- Fixed outer ring of a cycloidal robot reducer, bolted to the arm. 6,000 a year.
- Datum: main axis, and the plane midway between the two cycloid discs; plus is toward the output.
- Forty loose pins, 6 mm across and 21.8 long, centred on a 153 mm circle, take the discs' force. They must sit true to the main bearings. Disc lobes sweep to 76.5 mm radius.
- Two main bearings, 176 mm outside, from 11 to 26 mm either side of the datum.
- Lip seal, 180 mm outside, from +26.5 to +34.5.
- The arm, bore 190, seats at -1. The motor adapter, also bore 190, seats on the other side and seals on an AS568-263 O-ring. Sixteen M8 bolts on a 204 mm circle.
- Loads: 3,920 N m shock torque, 2,156 N m tilting, 7,840 N thrust.
- Indoors, greased inside.

The case is a stiff ring with many seats on one axis, so it is sand cast in ductile iron and turned. A 22 mm band between the bearing seats holds the pins. Its bore is 154 mm, which clears the lobes by 0.5 mm and leaves each groove slightly less than half round. The grooves are therefore open to a broach, which cuts all forty in one stroke and fixes their spacing. The bearing seats are wider than the grooves, so the tool runs straight through. Both seats are then ground true to the grooves in one holding, with 2 mm wide reliefs for the wheel. They finish at 175.96 mm, a press fit.

The flange is 222 mm across and 15 thick. Its 9 mm bolt holes on the 204 circle leave 4.5 mm of metal to the rim. Groove mouths have lead-ins for the pins. Two jacking holes share the bolt circle.

CAD program (build123d, mm):

```python
"""Case. The fixed ring: bolt flange, two bearing seats, and between them the band that holds the ring pins."""

import math
from build123d import *

PINS, PIN_D, PIN_CIRCLE = 40, 6, 153
MID_Z, STAGE_W = 37, 11  # the plane between the discs; the width of one eccentric
BAND_LO, BAND_HI = MID_Z - STAGE_W, MID_Z + STAGE_W
EDGE, LEAD_IN, MOUTH = 0.5, 1, 0.2  # chamfers: edges, bearing seats, holes
RELIEF_W = 2
RELIEF_DEPTH = 0.2
MAIN_TIGHT = 0.04
MAIN_D = 176
SEAL_D, SEAL_SUNK = 180, 0.5
SEAL_W = 8  # a narrow section, outside DIN 3760
FLANGE_D, FLANGE_LO, FLANGE_HI = 222, 21, 36
PILOT_D, PILOT_HI = 190, 46  # h7 pilot for the arm and for the motor adapter
BODY_D, CASE_HI = 189, 72
CASE_LO = 7
BAND_D = 154  # clears the lobe tips
ORING_ROOT, ORING_LO, ORING_W = 184.4, 11, 4.7  # groove for the user's AS568-263 O-ring
BOLTS, BOLT_CIRCLE, BOLT_HOLE = 16, 204, 9
JACK_THREAD = 8
SEAT_D = MAIN_D - MAIN_TIGHT
SEAL_Z = CASE_HI - SEAL_SUNK - SEAL_W
ON_FLOOR = (Align.CENTER, Align.CENTER, Align.MIN)


def chamfered(corners):
    """The outline through corners (r, z); a third number chamfers that corner."""
    points = []
    for k, (r, z, *size) in enumerate(corners):
        ends = (corners[k - 1], corners[(k + 1) % len(corners)])
        points += [tuple(v + (w - v) * size[0] / math.dist((r, z), end[:2]) for v, w in zip((r, z), end)) for end in ends] if size else [(r, z)]
    return points


def section(corners):
    """Half the section of a turned shape, to revolve about z."""
    with BuildSketch(Plane.XZ) as sketch:
        with BuildLine():
            Polyline(chamfered(corners), close=True)
        make_face()
    return sketch.sketch


def groove(seat_d, root_d, z, width):
    """The section of a groove that runs from z up, in a shaft or in a bore."""
    mouth = seat_d / 2 + math.copysign(EDGE, seat_d - root_d)
    return section([(root_d / 2, z), (mouth, z), (mouth, z + width), (root_d / 2, z + width)])


CASE_SECTION = [
    (SEAT_D / 2, CASE_LO, LEAD_IN), (PILOT_D / 2, CASE_LO, LEAD_IN),
    (PILOT_D / 2, FLANGE_LO), (FLANGE_D / 2, FLANGE_LO, EDGE), (FLANGE_D / 2, FLANGE_HI, EDGE), (PILOT_D / 2, FLANGE_HI),
    (PILOT_D / 2, PILOT_HI - EDGE), (BODY_D / 2, PILOT_HI), (BODY_D / 2, CASE_HI, EDGE),
    (SEAL_D / 2, CASE_HI, EDGE), (SEAL_D / 2, SEAL_Z), (SEAT_D / 2, SEAL_Z, EDGE), (SEAT_D / 2, BAND_HI),
    (BAND_D / 2, BAND_HI), (BAND_D / 2, BAND_LO), (SEAT_D / 2, BAND_LO)]


def pin_grooves():
    """The forty grooves, joined through the bore of the band."""
    with BuildSketch() as grooves:
        Circle(BAND_D / 2 - EDGE)
        with PolarLocations(PIN_CIRCLE / 2, PINS):
            Circle(PIN_D / 2)
    return grooves.sketch


with BuildPart() as case:
    revolve(section(CASE_SECTION), Axis.Z)
    revolve(groove(PILOT_D, ORING_ROOT, ORING_LO, ORING_W), Axis.Z, mode=Mode.SUBTRACT)
    for z in (BAND_LO - RELIEF_W, BAND_HI):
        revolve(groove(MAIN_D, MAIN_D + 2 * RELIEF_DEPTH, z, RELIEF_W), Axis.Z, mode=Mode.SUBTRACT)
    extrude(Plane.XY.offset(BAND_LO) * pin_grooves(), BAND_HI - BAND_LO, dir=(0, 0, 1), mode=Mode.SUBTRACT)
    with PolarLocations(PIN_CIRCLE / 2, PINS):  # lead-ins for the pins
        with Locations((0, 0, BAND_LO), Location((0, 0, BAND_HI), (180, 0, 0))):
            Cone(PIN_D / 2 + EDGE, PIN_D / 2 - EDGE, 2 * EDGE, align=ON_FLOOR, mode=Mode.SUBTRACT)
    with Locations((0, 0, FLANGE_HI)):
        with PolarLocations(BOLT_CIRCLE / 2, BOLTS, start_angle=180 / BOLTS):
            CounterSinkHole(BOLT_HOLE / 2, BOLT_HOLE / 2 + MOUTH, FLANGE_HI, 90)
        with PolarLocations(BOLT_CIRCLE / 2, 2):
            CounterSinkHole(JACK_THREAD / 2, JACK_THREAD / 2 + MOUTH, FLANGE_HI, 90)

result = case.part
```
